Hands and leads pass close to the base of two slotted aluminium columns on a robot's deck, so the lowest 60 mm of each needs a smooth guard. The column is 40 mm square and carries all the frame's load itself; measured from its axis at the deck, an M4 slot nut sits in its inboard face, 10 mm to one side and 45 mm up. An electronics box stands 24 mm from the axis, on either the left or the right as seen from inboard, and one design must suit both columns. Twenty guards are needed a year, for dusty indoor use.

Since the column takes the load, the guard only has to fit round it and survive knocks. I print it in PA12 powder as a plain square sleeve; 20 a year would not repay a mould.

It is 46 mm square outside, which passes the electronics box by 1 mm on whichever side that stands. The height is 65 mm, and the outer corners have a 3 mm radius for hands and cables.

The opening is 40.4 mm, so the sleeve slides over a 40 mm column with some printing tolerance. The play is not centred from front to back. The wall with the screw is 3 mm thick and lies flat on the column, so tightening the M4 does not bend it. The opposite wall is 2.6 mm and takes all the play. One clearance hole, 10 mm off centre and 45 mm up, meets the slot nut.

The part in build123d (millimetres):

```python
"""Column foot."""

from functools import cache
from build123d import *

CLEAR = {3: 3.4, 4: 4.5, 5: 5.5, 6: 6.6, 8: 9}  # ISO 273
PROFILE = 20
FOOT, FOOT_PLAY = (46, 65), 0.4  # width, height
FOOT_SCREW = (PROFILE / 2, 45)  # x and z on its inner side
STANDING = (Align.CENTER, Align.CENTER, Align.MIN)
HANGING = (Align.CENTER, Align.CENTER, Align.MAX)


def drill(face, points, d, depth):
    with Locations(face), Locations(*points):
        Cylinder(d / 2, depth, align=HANGING, mode=Mode.SUBTRACT)


def rounded(length, width, radius, centre=(0, 0)):
    with BuildSketch() as sketch:
        with Locations(centre):
            RectangleRounded(length, width, radius)
    return sketch.sketch


@cache
def make_column_foot():
    """A sleeve round the column, which itself stands on the deck; it lies against the side that its screw is on."""
    (width, height), inside = FOOT, 2 * PROFILE + FOOT_PLAY
    with BuildPart() as foot:
        extrude(rounded(width, width, 3), height)
        with Locations((0, FOOT_PLAY / 2)):
            Box(inside, inside, height, align=STANDING, mode=Mode.SUBTRACT)
        drill(Plane.XZ.offset(width / 2), [FOOT_SCREW], CLEAR[4], width / 2)
    return foot.part


result = make_column_foot()
```
